A cat pushes this swinging door open with its head, wants to see through it, and must find it shut to strangers. It hangs in an opening 142.6 mm wide, from y 37.5 to 173, with lower corners of 17 mm radius, on 6.4 mm sockets at y 168 in walls from x ±71.3 to ±73.3, with free room behind them to ±76.3; pile strip 3 mm thick seals its edge, 4 mm wide at the sides and bottom and 3 mm wide at the top, and a 12 x 6 x 3 mm magnet in it meets another under the sill. Measured from its middle plane, 10 mm wide catches at x 0 stand 4.7 mm off on both sides and rise to y 41.6, and lock discs at x -32 stand 3.9 mm off; it swings over 90 degrees each way, takes 50 N at y 70 when barred, and faces rain and frost on one side. We need 100,000 a year.

Sight, frost and a 50 N push together point to clear polycarbonate, moulded in polished cavities. The discs allow 7.8 mm of thickness; I use 7 mm, which leaves 0.4 mm on each side. Solid, that would be heavy to push, so the pane is 2.5 mm and the rim round it is hollow from the outdoor side.

The 6 mm pivots are moulded on and reach x ±73.8, 0.5 mm past the walls that carry them. At the bottom a pad 16 mm wide meets the catches. Its edge is at y 38.3, so a raised catch overlaps it by about 3.2 mm.

The strip sits on a flat band 3 mm wide round the rim's edge. A full groove would need slides in the tool. Instead, short tabs stand by turns in front of the strip and behind it, and the two mould halves form them directly. A lip 4 mm deep on the outdoor face sheds drips clear of the sill's joint. The magnet's pocket opens to that face too.

The part in FreeCAD (millimetres):

```python
"""Flap."""

from math import cos, radians, sin, tan

import FreeCAD as App
import Part
from FreeCAD import Vector

WALL = 2
DRAFT = 0.6
BOTH = (-1, 1)
HALF, SILL, ROOF, SILL_R, ROOF_R = 71.3, 37.5, 173, 17, 1.5
HINGE = 168
FLAP_TOP = 170.4
PIVOT_D = 6
FLAP_T = 7
SEAL_T = 3
TIP_GAP = 0.8
GROOVE = 4.3
PANE_HALF, PANE_LOW, PANE_HIGH, PANE_T, PAD_HALF, TAB_PITCH = 58, 50.5, 162, 2.5, 8, 12
CRESCENT_R, CRESCENT_SAG, CRESCENT_T = 240, 6.5, 0.6
DRIP_Y, DRIP = 43, 4
MAGNET = (12, 3, 6)  # magnetised along the flap's edge, the two opposite ways, so that they pull from 15 mm off


def lean(length, angle=DRAFT):
    return length * tan(radians(angle))


def outline(section, z, inset):
    """The section's wire at height z, moved inwards by the inset."""
    x0, x1, y0, y1, low, high = section
    x0, x1, y0, y1 = x0 + inset, x1 - inset, y0 + inset, y1 - inset
    low, high = max(low - inset, 0), max(high - inset, 0)
    corners = [
        (Vector(x0 + low, y0 + low, z), low, 180),
        (Vector(x1 - low, y0 + low, z), low, 270),
        (Vector(x1 - high, y1 - high, z), high, 0),
        (Vector(x0 + high, y1 - high, z), high, 90),
    ]
    edges = []
    for (centre, r, start), (next_centre, next_r, _) in zip(corners, corners[1:] + corners[:1]):
        if r > 0:
            edges.append(Part.makeCircle(r, centre, Vector(0, 0, 1), start, start + 90))
        out = Vector(cos(radians(start + 90)), sin(radians(start + 90)), 0)
        edges.append(Part.makeLine(centre + out * r, next_centre + out * next_r))
    return Part.Wire(edges)


def prism(section, z0, z1, draft=DRAFT):
    """The section at z0 drawn out to z1, its walls leaning in by the draft."""
    return Part.makeLoft([outline(section, z0, 0), outline(section, z1, lean(abs(z1 - z0), draft))], True, True)


def bar(x0, x1, y0, y1, low_r=0, high_r=0):
    return x0, x1, y0, y1, low_r, high_r


def opening(grow=0, top=None):
    return bar(
        -HALF - grow, HALF + grow, SILL - grow, top or ROOF + grow,
        SILL_R + grow, ROOF_R + max(grow, 0),
    )


def pane(grow):
    return bar(
        -PANE_HALF - grow, PANE_HALF + grow, PANE_LOW - grow, PANE_HIGH + grow,
        7 + grow, 2 + grow,
    )


def tab_places():
    """Where the tabs that hold the seal stand round the flap's edge, in turn in front of it and behind it."""
    x, y, r = HALF - SILL_R, SILL + SILL_R, SILL_R - GROOVE
    half = [(PAD_HALF + (k + 0.5) * TAB_PITCH, SILL + GROOVE, 0) for k in range(4)]
    half += [(x + r * cos(radians(45)), y - r * sin(radians(45)), 45)]
    half += [(HALF - GROOVE, y + (k + 0.5) * TAB_PITCH - 1, 90) for k in range(9)]
    return [
        [
            App.Placement(Vector(s * u, v, 0), App.Rotation(Vector(0, 0, 1), s * turn))
            for u, v, turn in half[first::2]
            for s in BOTH
        ]
        for first in (0, 1)
    ]


def make_flap():
    """Drawn in place in x and y, with its middle plane on z = 0."""
    top, face, land, edge = FLAP_TOP, FLAP_T / 2, SEAL_T / 2, HALF - GROOVE
    tab_half = (TAB_PITCH - 1.4) / 2

    flap = prism(opening(-GROOVE, top), -land, land, 0)
    for s, places in zip((1, -1), tab_places()):
        flap = flap.fuse(prism(opening(-GROOVE, top), s * land, s * face, 10))
        limit = prism(opening(-TIP_GAP), s * land, s * face, 3)
        tabs = []
        for place in places:
            tab = prism(bar(-tab_half, tab_half, -GROOVE, GROOVE), s * land, s * face, 3)
            tab.Placement = place
            tabs.append(tab.common(limit))
        flap = flap.fuse(tabs)
        # Pad on which the catches bear
        pad = prism(bar(-PAD_HALF, PAD_HALF, SILL + TIP_GAP, SILL + GROOVE + 1), 0, s * face, 1)
        flap = flap.fuse(pad).removeSplitter()

    # Raised rim, hollow from behind
    rim = lean(face - PANE_T / 2, 30)
    flap = flap.cut(prism(pane(rim), face, PANE_T / 2, 30)).removeSplitter()
    around = App.BoundBox(
        -PANE_HALF - rim - 0.5, PANE_LOW - rim - 0.5, face - 0.1,
        PANE_HALF + rim + 0.5, PANE_HIGH + rim + 0.5, face + 0.1,
    )
    flap = flap.makeFillet(2, [e for e in flap.Edges if around.isInside(e.BoundBox)])
    hollow = opening(-GROOVE - 2.2, top - 2.2)
    flap = flap.cut(prism(hollow, -face, -PANE_T / 2, 5))
    flap = flap.cut(prism(hollow, -face, face - 2.2, 5).cut(prism(pane(3.2), face, -face, 5)))

    # Crescent along the top of the pane
    z0, z1 = PANE_T / 2, PANE_T / 2 + CRESCENT_T
    disc = Part.makeCone(
        CRESCENT_R, CRESCENT_R - lean(CRESCENT_T, 45), CRESCENT_T,
        Vector(0, PANE_HIGH - CRESCENT_SAG + CRESCENT_R, z0),
    )
    flap = flap.fuse(disc.common(prism(bar(-PANE_HALF - 1, PANE_HALF + 1, 0, PANE_HIGH + 2.5), z0, z1, 45)))

    # A lip sheds rain clear of the sill's gaps
    flap = flap.fuse(
        prism(bar(SILL_R - HALF, HALF - SILL_R, DRIP_Y, SILL + GROOVE + 2.4), -land, -face - DRIP, 1)
    )

    # Pivots with their knuckles
    for s in BOTH:
        pivot = Part.makeCylinder(PIVOT_D / 2, GROOVE + 4, Vector(s * (edge - 1.5), HINGE, 0), Vector(s, 0, 0))
        knuckle = Part.makeCylinder(4.3, WALL, Vector(s * (HALF - 0.4), HINGE, 0), Vector(-s, 0, 0))
        flap = flap.fuse(pivot).fuse(knuckle)

    # magnet pocket
    pocket = bar(-MAGNET[0] / 2 - 0.12, MAGNET[0] / 2 + 0.12, SILL + WALL - 0.12, SILL + WALL + MAGNET[1] + 0.12)
    return flap.cut(prism(pocket, -face, MAGNET[2] - face)).removeSplitter()


result = make_flap()
Part.show(result)
```
